On a press, the bearing behind the belt guard must be greased by hand gun from a block outside the guard. Both ends have cutting-ring fittings for 4 mm tube; from the tube's seat in the bearing cap, where it leaves horizontally toward the back, the seat in the block lies 268.2 mm back and 62.9 mm down, entered from above, and each fitting's nut covers the first 10.5 mm of tube. Wall and guard leave a gap of 15 mm, in which the fittings' centre line runs 10.4 mm from the wall; the yearly need is 60 pipes.

Both seats lie in one plane parallel to the wall, so a single right-angle bend connects them: straight back, then down. The 4 mm tube keeps 8.4 mm from the wall and 2.6 mm from the guard.

I use soft copper, which bends by hand tool and lets the cutting ring bite. The wall is 1 mm, half the radius, so that the ring doesn't crush the tube, and a 2 mm bore remains for the grease.

The bend has a radius of 20 mm on the centre line, five times the diameter. After it, about 43 mm of straight tube is left above the block. That is enough for the nut to slide back while the pipe is fitted. The cut length is about 323 mm.

The part in CadQuery (millimetres):

```python
"""Grease pipe. From the bearing cap backward between wall and guard, and down to the block."""

from math import cos, radians, sin
import cadquery as cq

CRANK_Z = 1535
MODULE = 8
HELIX = 8
GEAR_TEETH = 87
PINION_TEETH = 17
GEAR_D, PINION_D = (n * MODULE / cos(radians(HELIX)) for n in (GEAR_TEETH, PINION_TEETH))
GEAR_CENTRES = (GEAR_D + PINION_D) / 2
MESH_ANGLE = -32
BEARING_CAP_D = 174
GREASE_AT = (720, 1230)
GREASE_BLOCK = (50, 20, 25)
PIPE_D, PIPE_WALL, PIPE_BEND, FITTING_SEAT = 4, 1, 20, 9.5  # the pipe ends so far from the face that takes its fitting


def polar(r, angle, about=(0, 0)):
    return about[0] + r * cos(radians(angle)), about[1] + r * sin(radians(angle))


CRANK_AT = (0, CRANK_Z)
COUNTER_AT = polar(GEAR_CENTRES, MESH_ANGLE, CRANK_AT)
PIPE_START = (COUNTER_AT[0] + BEARING_CAP_D / 2 - 1 + FITTING_SEAT, COUNTER_AT[1])
PIPE_END = (GREASE_AT[0], GREASE_AT[1] + GREASE_BLOCK[1] / 2 + FITTING_SEAT)

run_x, run_z = PIPE_END[0] - PIPE_START[0], PIPE_END[1] - PIPE_START[1]
path = (
    cq.Workplane("XZ")
    .moveTo(0, 0)
    .lineTo(run_x - PIPE_BEND, 0)
    .tangentArcPoint((run_x, -PIPE_BEND), relative=False)
    .lineTo(run_x, run_z)
)

result = (
    cq.Workplane("YZ")
    .circle(PIPE_D / 2)
    .circle(PIPE_D / 2 - PIPE_WALL)
    .sweep(path)
)
```
